- Closes the back of a servo motor's housing, guides the rear bearing and carries the encoder and its cover.
- Datum: joint face on the housing, z rearward, x toward the connectors.
- Housing 57.4 mm across its four flats, each 38 mm wide; the channels at the corners stay open for the motor's mounting screws. Housing bore 49 mm, sealed by an O-ring of 1 mm cord.
- Bearing, 22 x 7 mm, z = -4.3 to 2.7. It must slide, yet not creep round; a wave spring behind it works at 2 mm height and pushes 35 N.
- Four M2.5 socket screws with 0.5 mm washers, coated with sealant, at x ±24.5, y ±15.1 pull up to 1.6 kN each; nothing may stand above the rear face at z = 6.2.
- Cover: gasket on that face; M2.5 screws at ±15.5, ±25.3 reach 5.3 mm deep.
- Encoder: pilot 17.9 mm, 1.2 mm long; M2 screws at x = 0, y = ±16.25.
- Grommet for two leads at x = 18.4, for a 4.2 mm hole in a 2.5 mm wall.
- About 100 °C; 3,000 a year.

The main fits share one axis, so the plate is die-cast in A380 and its spigot, bearing seat and rear face are turned afterwards. Between hub and spigot a well leaves a 2.5 mm web, which suits the grommet. Six radial ribs tie hub to spigot; two of them are 6 mm wide, because the encoder's M2 screws go into them.

The bearing seat is 22.02 mm, so the outer ring can slide as the housing grows. A groove of 23.7 mm diameter takes an O-ring that centres the ring and keeps it from creeping. At the back a 1.5 mm lip does two jobs: it supports the wave spring, and its 18 mm bore centres the encoder's pilot.

The long screws sit in counterbores 5.2 mm wide and 3.1 mm deep. Washer and head take 3.0 mm, so the gasket lies flat over them. Their holes lie outside the O-ring and open under the cover, so it is the washers' sealant that keeps water out there; plain washers won't do. The cover's tapped holes are beside the corner channels, outside the spigot, with solid housing beneath.

The model, in CadQuery:

```python
"""Rear plate."""

from math import cos, radians, sin, tan
import cadquery as cq

FRAME = 57.66
BODY, LOBE, LOBE_R, CHANNEL_R = 57.4, 19, 3.2, 5  # across the flats; half a flat's width; its corners; the channel
HOUSING_END, PLATE_T = 119.5, 6.2
PLATE_PARTING = 2
EAR_X = 15.5
EAR_Y = 25.3
PLATE_END = HOUSING_END + PLATE_T
DRAFT, CORE_DRAFT, CAST_R, LEAD_IN, BREAK = 2, 3, 0.8, 0.5, 0.3
REAR_BORE = 49
SPIGOT_L, SPIGOT_WALL, SPIGOT_PLAY = 5, 2.25, 0.04
GROOVE_AT = 1.8
GROOVE_W = 1.5
GROOVE_DEPTH = 0.8
REAR_HUB_D = 27
WEB_T = 2.5
RIB_W = 2.4
BOSS_D = 6
TIE_X = 24.5
TIE_Y = 15.1
TIE_PLATE_HOLE, TIE_SINK_D, TIE_SINK = 2.7, 5.2, 3.1
SCREW = 2.5
TIMING_SCREW = 2
BEARING_W = 7
SEAT_D = 22.02
LIP_D = 18
LIP_T = 1.5
SPRING_ROOM = 2
CREEP_GROOVE_D = 23.7  # an O-ring in the rear seat, squeezed 15%, centres the sliding ring and keeps it from creeping
SPRING_Z = PLATE_END - LIP_T - SPRING_ROOM
REAR_BEARING_Z = SPRING_Z - BEARING_W
CREEP_RING_Z = REAR_BEARING_Z + BEARING_W / 2
ENCODER_CIRCLE = 32.5
GROMMET_AT = (18.4, 0)
GROMMET_HOLE = 4.2


def polar(r, angle):
    return r * cos(radians(angle)), r * sin(radians(angle))


def slope(angle):
    return tan(radians(angle))


def lobed(grow=0):
    """The body's section: four flats, with a channel along each corner for the mounting screws."""
    across, flat = BODY + 2 * grow, 2 * (LOBE + grow)
    return (
        cq.Sketch()
        .rect(flat, across)
        .rect(across, flat)
        .clean()
        .vertices("not(<X or >X or <Y or >Y)")
        .fillet(CHANNEL_R - grow)
        .reset()
        .vertices("<X or >X or <Y or >Y")
        .fillet(LOBE_R + grow)
        .reset()
    )


def revolved(points):
    """A profile of (radius, z), revolved about z."""
    return cq.Workplane("XZ").polyline(points).close().revolve(360, (0, 0), (0, 1))


def drafted(sketch, z, height, angle):
    """A sketch at z, drawn up or down by height; it narrows by the angle on its way."""
    return cq.Workplane("XY", origin=(0, 0, z)).placeSketch(sketch).extrude(height, taper=angle)


def well(ribs, bosses=()):
    """The room between the plate's hub and spigot, with its ribs and bosses left standing; it opens toward the spigot's end."""
    inner, outer = REAR_HUB_D / 2, REAR_BORE / 2 - SPIGOT_WALL
    depth = PLATE_T - WEB_T + SPIGOT_L
    rise = SPIGOT_L * slope(CORE_DRAFT)
    pockets = cq.Sketch().circle(outer + rise).circle(inner - rise, mode="s")
    for angle in ribs:
        width = (BOSS_D if angle in bosses else RIB_W) - 2 * rise
        pockets = (
            pockets.push([polar((inner + outer) / 2, angle)])
            .rect(outer - inner + 2, width, angle=angle, mode="s")
            .reset()
        )
    pockets = pockets.clean().vertices().fillet(2 * CAST_R + depth * slope(CORE_DRAFT)).reset()
    room = drafted(pockets, -SPIGOT_L, depth, CORE_DRAFT).faces(">Z").edges().fillet(CAST_R)
    over_ribs = (
        revolved([
            (inner + BREAK, 0),
            (outer - BREAK, 0),
            (outer - BREAK + rise, -SPIGOT_L),
            (inner + BREAK - rise, -SPIGOT_L),
        ])
        .faces(">Z")
        .edges()
        .fillet(CAST_R * 0.75)
    )
    return room.union(over_ribs)


def spigot():
    """The spigot, with its O-ring groove and lead-in."""
    r, root = (REAR_BORE - SPIGOT_PLAY) / 2, REAR_BORE / 2 - GROOVE_DEPTH
    return revolved([
        (0, 0),
        (r, 0),
        (r, -GROOVE_AT),
        (root, -GROOVE_AT),
        (root, -GROOVE_AT - GROOVE_W),
        (r, -GROOVE_AT - GROOVE_W),
        (r, LEAD_IN - SPIGOT_L),
        (r - LEAD_IN * slope(30), -SPIGOT_L),
        (0, -SPIGOT_L),
    ])


rim = lobed(grow=(FRAME - BODY) / 2)
seat, floor = SEAT_D / 2, PLATE_T - LIP_T

plate = (
    drafted(rim, PLATE_PARTING, PLATE_T - PLATE_PARTING, DRAFT)
    .union(drafted(rim, PLATE_PARTING, -PLATE_PARTING, DRAFT))
    .union(spigot())
    .cut(well(ribs=range(30, 360, 60), bosses=(90, 270)))
)

# bearing seat, the lip that backs the wave spring and centres the encoder
plate = plate.cut(
    revolved([
        (0, -SPIGOT_L),
        (seat + LEAD_IN, -SPIGOT_L),
        (seat, LEAD_IN - SPIGOT_L),
        (seat, floor),
        (LIP_D / 2, floor),
        (LIP_D / 2, PLATE_T - BREAK),
        (LIP_D / 2 + BREAK, PLATE_T),
        (0, PLATE_T),
    ])
)
plate = plate.cut(
    cq.Workplane("XY", origin=(0, 0, CREEP_RING_Z - HOUSING_END)).cylinder(GROOVE_W, CREEP_GROOVE_D / 2)
)

plate = (
    plate.faces(">Z")
    .workplane(origin=(0, 0, 0))
    .rarray(2 * TIE_X, 2 * TIE_Y, 2, 2)
    .cboreHole(TIE_PLATE_HOLE, TIE_SINK_D, TIE_SINK)
    .rarray(2 * EAR_X, 2 * EAR_Y, 2, 2)
    .hole(SCREW)
    .pushPoints([(0, -ENCODER_CIRCLE / 2), (0, ENCODER_CIRCLE / 2)])
    .hole(TIMING_SCREW)
    .pushPoints([GROMMET_AT])
    .hole(GROMMET_HOLE)
)

result = plate
```
